Nobody may reach the belt, the width drive or the moving table at the rear of a strip conveyor from above. The conveyor's cabinet is open there between two side walls with flat inward rims, 500 mm apart outside, whose tops lie 925 mm above the floor. From the machine's middle the opening starts at the main cabinet's back, at 400 mm, and ends at an end panel's rim, at 1,260 mm.

The rims have M5 nuts 237 mm to each side, at 440, 830 and 1,220 mm. A motor underneath reaches up to 922 mm near one wall. The table's 380 V servo lies lower down, so the guard also needs an earth wire of its own. The guard should come off only with a tool, for changing the belt. We need 60 a year.

This guard has to be fixed, closed and stiff enough not to sag onto the motor 3 mm below. A flat sheet of 2 mm DC01 does that: 494 × 856 mm, about 6.6 kg. Carried along both rims, it sags by an estimated half a millimetre in the middle under its own weight, and by less near the wall where the motor is.

With no flanges it needs no bending, and no edge hangs down into the drive. It is laser cut, its edges are deburred and its corners rounded to 8 mm for the person lifting it off. An M5 earth stud is welded to its underside, at x = -205 and y = 715 in the model, and masked, and then it is powder coated. The model shows the sheet without the stud.

It stays 3 mm inside each wall and 4 mm clear of the main cabinet. Six holes of 6.6 mm take the M5 screws and allow for walls that don't stand exactly true.

The model, in build123d:

```python
"""Rear cover. x and y are from the machine's middle; z = 0 is the sheet's underside, 925 mm above the floor."""

from functools import cache
from build123d import *

PANEL_HOLE = 6.6  # an M5 cover screw, with room for welded frames


def grid(us, vs):
    return [(u, v) for u in us for v in vs]


def both(size, middle=0):
    return (middle - size, middle + size)


def row(count, pitch, middle=0):
    return [middle + pitch * (k - (count - 1) / 2) for k in range(count)]


SKIN = 2
CABINET_Y = 400
RIM_X = 250
NOSE_RIM = 40
TAIL_Y = 1300
REAR_COVER_SCREWS = grid(both(RIM_X - 13), row(3, 390, 830))
CUT = Mode.SUBTRACT
MIDDLE = [(0, 0)]


def point(axis, level, spot=(0, 0)):
    k = "xyz".index(axis)
    return (*spot[:k], level, *spot[k:])


def sweep_sketch(sketch, axis, span, mode):
    plane = {"x": Plane.YZ.offset(min(span)), "y": Plane.XZ.offset(-max(span)), "z": Plane.XY.offset(min(span))}[axis]
    extrude(plane * sketch, amount=abs(span[1] - span[0]), dir=plane.z_dir, mode=mode)


def rod(axis, d, span, spots=MIDDLE, mode=Mode.ADD):
    turn = {"x": (0, 90, 0), "y": (90, 0, 0), "z": (0, 0, 0)}[axis]
    with Locations(*[point(axis, sum(span) / 2, s) for s in spots]):
        Cylinder(d / 2, abs(span[1] - span[0]), rotation=turn, mode=mode)


def bore(axis, d, span, spots=MIDDLE):
    rod(axis, d, span, spots, CUT)


def pad(axis, size, r, span, spots=MIDDLE, mode=Mode.ADD):
    """A rectangle with round corners; a slot where the radius is half its width."""
    with BuildSketch() as outline:
        with Locations(*spots):
            if 2 * r >= min(size):
                SlotOverall(max(size), min(size), rotation=90 * (size[1] > size[0]))
            else:
                RectangleRounded(*size, r)
    sweep_sketch(outline.sketch, axis, span, mode)


@cache
def make_rear_cover():  # fixed guard over the belt, the width drive and the end of the table's stroke
    with BuildPart() as p:
        y0, y1 = CABINET_Y + 4, TAIL_Y - NOSE_RIM
        pad("z", (2 * RIM_X - 6, y1 - y0), 8, (0, SKIN), [(0, (y0 + y1) / 2)])
        bore("z", PANEL_HOLE, (0, SKIN), REAR_COVER_SCREWS)
    return p.part


result = make_rear_cover()
```
